Body cover of a classroom robot. Datum: ground under mid-axle, y rearward, z up, mm.
- Chassis: M3 screws from below at z 12.5, (±42, −41) and (±50, 164).
- Wheels: radius 40.5, axle z 40.5, x ±87 to ±97.
- Neck: base x −10.5 to 22, y 19 to 74, on z 176; M3 screws at (2, 28.5), (2, 62.5).
- Face hatch: 110 wide, from z 91 in front to y 6, z 172; tabs 16 × 6 at x ±35; magnets pull on two steel screw heads at x ±46, y −16, z 157.
- Ranger: 16 mm cans, 26 apart, z 25; board front y −43.5; retainer screws 56 apart.
- Tail controls: x −29 to 33, 21 high about z 36, face y 164.
- Roof lead entry for a USB plug 15 × 7.5; leads tied inside.
- Accessory feet 16 × 2, neck 12, front and back, from above.
- A child leans with 100 N at y 90. Painted look; 100 yearly.

The cover is one large hollow body with lugs, keepers and grooves facing several ways. Nylon powder printing makes these without support or tools, and PA12 takes knocks. It is printed open side down, then sanded and painted.

The skin is 2.4 mm, arched along and rounded 19 mm at the roof's edges. Whether it carries 100 N is to be tested. A level pad seats the neck. Under each neck screw a rib, reaching 10 mm below the pad's face, crosses the roof and spreads a knock on the head.

The arches have a radius of 42.5 mm, 2 mm outside the tyres. Fenders cover the wheels and run back into the tail. The hatch opening leaves a 0.6 mm seam, with slotted keepers behind its sill and webbed lugs for the catch screws.

Each accessory slides into a U with a 17 mm groove and a 13 mm throat. The lead hole is 18 mm, enough for the plug, on a flat seat for a grommet. The M3 threads are brass inserts in 9 mm bosses.

CAD program (build123d, mm):

```python
"""Shell."""

import functools
import math
from build123d import *

WALL = 2.4
FRONT, TAIL, SKIRT = -49, 172, 12.5
ROOF_RISE, ROOF_ARCS = 92.5, [(115, 14), (71, 65), (142, 58), (106, 43)]
FENDER_RISE, FENDER_ARCS = 57, [(35, 81), (500, 25)]
CABIN_PLAN = (72.5, 60, 410, 16)  # half width, straight back to this y, then radius and turn
FENDER_PLAN = (98.5, 18, 260, 19)
CABIN_EDGE, FENDER_EDGE, SHOULDER_BLEND, TAIL_EDGE = 19, 13, 4, 3
ARCH_R, ARCH_X = 42.5, 83
CLEAT_W, CLEAT_T, CLEAT_SLOT, CLEAT_Z, CLEAT_TURN = 35, 4.5, 13, 53.5, 129
GROMMET_X, GROMMET_TURN, GROMMET_HOLE, GROMMET_GRIP = 6, 112, 18, 3.2
TIE_X = 27
TIE_Y = 106
TIE_Z = 139
TIE_SPAN = 22
TIE_BAR = 3
PANEL_SINK = 8
PANEL_Z = 36
PANEL_WINDOW = (70, 28)
FACE_W = 110
FACE_LEAN = 24.5
FACE_Y = -39
FACE_Z = 141
SEAM_Z, SEAM_TURN, SEAM_GAP = 91, 76, 0.6
HATCH_BOSSES, HATCH_DEEP, LUG_W, LUG_T = [(x, 24) for x in (-46, 46)], 15, 12, 11
MAGNET_LIP = 0.8
CATCH_HEAD_H = 2.4
LUG_DEEP = HATCH_DEEP - MAGNET_LIP + CATCH_HEAD_H
TAB_PITCH = 70
TAB_W = 16
TAB_L = 6
SERVO_L = 40.5
SERVO_SHAFT = 10.25
FLANGE_Z = 28
FLANGE_T = 2.5
SERVO_MID = SERVO_L / 2 - SERVO_SHAFT
HORN_FACE = 47.5
POST_W = 7
POST_GAP = 0.25
TILT_Y = 36.5
PAD_Z = 176
CHEEK_T = 5
TONGUE_W = 10
TONGUE_PLAY = 0.5
FORK_SCREWS = [(2, -8), (2, 26)]
TYRE_BORE = 75
TYRE_CORD = 3
AXLE_Z = TYRE_BORE / 2 + TYRE_CORD
FIT = 0.3
PAD_SQUEEZED = 2
TRAY_SCREWS = [(x, FRONT + 8) for x in (-42, 42)] + [(x, TAIL - 8) for x in (-50, 50)]
PCB_T = 1.6
RANGER_Z = 25
RANGER_Y = -43.5
CAN_PITCH = 26
CAN_HOLE = 16.8
RANGER_CHIP = 1.6
CRYSTAL = (11, 4.7, 3.5)
CRYSTAL_Y = -7.5
RETAINER_PITCH = 56
RETAINER_W = 8
EAR_Y = -5
EAR_HOLE_Z = 4
RETAINER_GAP = RANGER_CHIP + PAD_SQUEEZED
INSERT_D = 4
INSERT_HOLE = 8
BOSS_D = 9
BASE = (Align.CENTER, Align.CENTER, Align.MIN)
TOP = (Align.CENTER, Align.CENTER, Align.MAX)


def roof_plane(turn, x=0):
    """The plane that touches the roof where its profile has turned so far from upright."""
    y, z, done = FRONT, ROOF_RISE, 0
    for radius, sweep in ROOF_ARCS:
        a, b = math.radians(done), math.radians(min(done + sweep, turn))
        y, z, done = y + radius * (math.cos(a) - math.cos(b)), z + radius * (math.sin(b) - math.sin(a)), min(done + sweep, turn)
    return Plane((x, y, z), x_dir=(1, 0, 0), z_dir=(0, -math.cos(b), math.sin(b)))


FACE = Plane((0, FACE_Y, FACE_Z), x_dir=(1, 0, 0), z_dir=(0, -math.cos(math.radians(FACE_LEAN)), math.sin(math.radians(FACE_LEAN))))
GROMMET_SEAT = roof_plane(GROMMET_TURN, GROMMET_X).offset(0.2)
PANEL = Plane((0, TAIL - PANEL_SINK, PANEL_Z), x_dir=(1, 0, 0), z_dir=(0, 1, 0))
RANGER = Plane((0, RANGER_Y, RANGER_Z), x_dir=(1, 0, 0), z_dir=(0, -1, 0))
RETAINER = RANGER.offset(-PCB_T - RETAINER_GAP)
POST_YS = [SERVO_MID + s * (SERVO_L / 2 + POST_GAP + POST_W / 2) for s in (-1, 1)]
FORK_X0 = -TONGUE_W / 2 - TONGUE_PLAY - CHEEK_T
FORK_X1 = TONGUE_W / 2 + HORN_FACE - FLANGE_Z - FLANGE_T
FORK_Y0, FORK_Y1 = POST_YS[0] - POST_W / 2, POST_YS[1] + POST_W / 2


def side_profile(rise, arcs, inset):
    floor = SKIRT - inset
    with BuildSketch(Plane.YZ) as profile:
        with BuildLine():
            first = last = Line((FRONT + inset, floor), (FRONT + inset, rise))
            for radius, turn in arcs:
                last = JernArc(last @ 1, last % 1, radius - inset, -turn)
            Polyline(last @ 1, ((last @ 1).X, floor), first @ 0)
        make_face()
    return profile.sketch


def plan_view(plan, inset):
    half, straight, radius, turn = plan
    with BuildSketch() as view:
        with BuildLine():
            side = Polyline((0, FRONT - 10), (half - inset, FRONT - 10), (half - inset, straight))
            bend = JernArc(side @ 1, side % 1, radius - inset, turn)
            end = bend @ 1 + (bend % 1) * 120
            Polyline(bend @ 1, end, (0, end.Y), side @ 0)
        make_face()
        mirror(about=Plane.YZ)
    return view.sketch


def hump(profile, view, edge, rear=math.inf):
    """A side profile cut to a plan view, its two side edges rounded as far back as rear."""
    with BuildPart() as block:
        extrude(profile, 120, both=True)
        extrude(view, 200, dir=(0, 0, 1), mode=Mode.INTERSECT)
        outline = profile.wire()
        middles = {e: e @ 0.5 for e in block.edges()}
        fillet([e for e, p in middles.items() if abs(p.X) > 30 and p.Z > SKIRT + 1 and p.Y < rear and outline.distance_to((0, p.Y, p.Z)) < 0.01], edge)
    return block.part


@functools.cache
def skin(inset=0):
    """The body as one solid: the cabin and the fenders. With an inset it is the room inside, open below."""
    cabin = hump(side_profile(ROOF_RISE, ROOF_ARCS, inset), plan_view(CABIN_PLAN, inset), CABIN_EDGE - inset)
    fenders = hump(side_profile(FENDER_RISE, FENDER_ARCS, inset), plan_view(FENDER_PLAN, inset), FENDER_EDGE - inset, TAIL)
    with BuildPart() as body:
        add([cabin, fenders])
        if not inset:
            on_both = lambda p: all(part.shell().distance_to(p) < 0.001 for part in (cabin, fenders))
            fillet([e for e in body.edges() if abs((e @ 0.5).X) > 30 and (e @ 0.5).Z > FENDER_RISE + 1 and on_both(e @ 0.5)], SHOULDER_BLEND)
        split(bisect_by=Plane.XZ.offset(inset - TAIL), keep=Keep.TOP)
        if not inset:
            tail = body.faces().sort_by(Axis.Y)[-1]
            fillet([e for e in tail.edges() if (e @ 0.5).Z > SKIRT + 1], TAIL_EDGE)
    return body.part


def hatch_zone(gap):
    """The wedge of the shell that the face hatch takes, grown by gap."""
    seam = roof_plane(SEAM_TURN)
    outer, inner = (seam.from_local_coords((0, gap, z)) for z in (20, -30))
    with BuildPart() as zone:
        with BuildSketch(Plane.YZ):
            Polygon((FRONT - 20, SEAM_Z - gap), (inner.Y, SEAM_Z - gap), (inner.Y, inner.Z), (outer.Y, outer.Z), (FRONT - 20, outer.Z), align=None)
        extrude(amount=FACE_W / 2 + gap, both=True)
    return zone.part


def cleat():
    """A U with a groove behind its lip, into which an accessory slides from +y."""
    foot = -CLEAT_W / 2 + 5
    with BuildPart() as part:
        with BuildSketch(Plane.XY.offset(-1.8)) as outline:
            Rectangle(CLEAT_W, CLEAT_W)
            with Locations((0, foot + CLEAT_W / 2)):
                SlotOverall(CLEAT_W, CLEAT_SLOT, rotation=90, mode=Mode.SUBTRACT)
            with Locations((0, CLEAT_W / 2)):
                Rectangle(CLEAT_SLOT, CLEAT_SLOT, mode=Mode.SUBTRACT)
            fillet([v for v in outline.vertices().group_by(Axis.Y)[-1] if abs(v.X) < CLEAT_SLOT], 6)
            fillet([v for v in outline.vertices() if abs(v.X) > CLEAT_SLOT], 3)
        extrude(amount=CLEAT_T + 1.8)
        fillet(part.edges().group_by(Axis.Z)[-1], 1.6)
        with BuildSketch(Plane.XY.offset(-1.8)):
            with Locations((0, foot - 2 + CLEAT_W)):
                SlotOverall(2 * CLEAT_W, CLEAT_SLOT + 4, rotation=90)
        extrude(amount=1.8 + CLEAT_T / 2, mode=Mode.SUBTRACT)
    return part.part


def insert_hole(diameter=INSERT_D):
    """The hole for a heat-set insert, down from z = 0, with a lead-in."""
    with BuildPart() as hole:
        Cylinder(diameter / 2, INSERT_HOLE, align=TOP)
        Cone(diameter / 2, diameter / 2 + 0.3, 0.3, align=TOP)
    return hole.part


lugs = FACE.offset(-LUG_DEEP)
with BuildPart() as fittings:
    # Lugs for the catch screws that the face hatch rests on, each with a web out to the wall
    for x, y in HATCH_BOSSES:
        out = math.copysign(1, x)
        with Locations(lugs):
            with Locations((x + out * 13, y)):
                Box(36, LUG_W, LUG_T, align=TOP)
            with Locations((x, y)):
                Cylinder(1.2, LUG_T, align=TOP, mode=Mode.SUBTRACT)
            with Locations((out * (FACE_W / 2 + 11), y)):
                Box(20, LUG_W, LUG_DEEP, align=BASE)
    # Keepers for the hatch's tabs, behind the lower seam
    with Locations((0, FRONT + WALL, SEAM_Z - SEAM_GAP)), GridLocations(TAB_PITCH, 0, 2, 1):
        Box(TAB_W + 2 * (FIT + WALL), 4 * (FIT + WALL), TAB_L + WALL, align=TOP)
    # Bosses for the chassis, the neck and the ranger
    with BuildSketch(Plane.XY.offset(SKIRT)):
        for x, y in TRAY_SCREWS:
            with Locations((x, y + math.copysign(5, y))):
                SlotCenterToCenter(10, BOSS_D, rotation=90)
    extrude(amount=INSERT_HOLE + 3)
    with Locations(*[(x, TILT_Y + y, PAD_Z - INSERT_HOLE - 2) for x, y in FORK_SCREWS]):
        Cylinder(BOSS_D / 2, INSERT_HOLE + 2, align=BASE)
        # Ribs that spread a knock on the head across the roof
        Box(2 * CABIN_PLAN[0], WALL, INSERT_HOLE + 2, align=BASE)
    # Eye for the cable tie
    with Locations((TIE_X, TIE_Y, TIE_Z)):
        Box(TIE_SPAN, 8, PAD_Z - TIE_Z, align=BASE)
        with Locations((0, 0, TIE_BAR)):
            Box(TIE_SPAN, 4, 2.5, align=BASE, mode=Mode.SUBTRACT)
    with Locations(RANGER), GridLocations(CAN_PITCH, 0, 2, 1):
        Cylinder(CAN_HOLE / 2 + 1.6, 4, align=BASE)
    with Locations(RETAINER), Locations((0, EAR_Y)), GridLocations(RETAINER_PITCH, 0, 2, 1):
        Box(RETAINER_W, 12, 10, align=(Align.CENTER, Align.MIN, Align.MIN))
    add(skin(WALL / 2), mode=Mode.INTERSECT)

with BuildPart() as shell:
    add(skin())
    # Level pad under the neck fork
    with Locations((FORK_X0, TILT_Y + FORK_Y0, PAD_Z)):
        Box(FORK_X1 - FORK_X0, FORK_Y1 - FORK_Y0, 10, align=(Align.MIN, Align.MIN, Align.MAX))
    # Cleats, front and back
    with Locations(Plane((0, FRONT, CLEAT_Z), x_dir=(1, 0, 0), z_dir=(0, -1, 0)), Location(roof_plane(CLEAT_TURN)) * Rot(Z=180)):
        add(cleat())
    add(skin(WALL), mode=Mode.SUBTRACT)
    add(hatch_zone(SEAM_GAP), mode=Mode.SUBTRACT)
    add(fittings.part)
    # Wheel arches
    with BuildSketch(Plane.YZ.offset(ARCH_X), Plane.YZ.offset(-ARCH_X - 20)):
        SlotCenterToCenter(2 * AXLE_Z, 2 * ARCH_R, rotation=90)
    extrude(amount=20, mode=Mode.SUBTRACT)
    # Flat seat for the grommet; its hole lets a USB-A plug through
    with Locations(GROMMET_SEAT):
        Cylinder(GROMMET_HOLE / 2 + 3, GROMMET_GRIP, align=TOP)
        Cylinder(GROMMET_HOLE / 2, 12, mode=Mode.SUBTRACT)
    # Slots for the hatch's tabs, with a lead-in
    with BuildSketch(*[Plane.YZ.offset(s * TAB_PITCH / 2) for s in (-1, 1)]):
        with Locations((FRONT + WALL, SEAM_Z - SEAM_GAP)):
            slot, deep = WALL + 2 * FIT, TAB_L - SEAM_GAP
            Polygon((0, 0), (0, -deep), (slot, -deep), (slot, -0.8), (slot + 0.8, 0), align=None)
    extrude(amount=TAB_W / 2 + FIT, both=True, mode=Mode.SUBTRACT)
    # Holes for the cans of an HC-SR04
    with Locations(RANGER), GridLocations(CAN_PITCH, 0, 2, 1):
        Cylinder(CAN_HOLE / 2, 14, mode=Mode.SUBTRACT)
        Cone(CAN_HOLE / 2 + 0.4, CAN_HOLE / 2, 0.4, align=BASE, mode=Mode.SUBTRACT)
    # Pocket for its crystal, and pilot holes for its retainer's screws, which go in from below
    with BuildSketch(RANGER):
        with Locations((0, CRYSTAL_Y)):
            SlotOverall(CRYSTAL[0] + 1, CRYSTAL[1] + 1)
    extrude(amount=CRYSTAL[2] + 0.5, mode=Mode.SUBTRACT)
    with Locations(RETAINER), Locations(*[Pos(s * RETAINER_PITCH / 2, EAR_Y, EAR_HOLE_Z) * Rot(X=90) for s in (-1, 1)]):
        Cylinder(1.2, 9, align=TOP, mode=Mode.SUBTRACT)
    # Window before the tail panel
    with BuildSketch(PANEL):
        RectangleRounded(*PANEL_WINDOW, 4)
    extrude(amount=2 * PANEL_SINK, mode=Mode.SUBTRACT)
    with Locations(*[Pos(x, y, SKIRT) * Rot(X=180) for x, y in TRAY_SCREWS], *[Pos(x, TILT_Y + y, PAD_Z) for x, y in FORK_SCREWS]):
        add(insert_hole(), mode=Mode.SUBTRACT)

result = shell.part
```
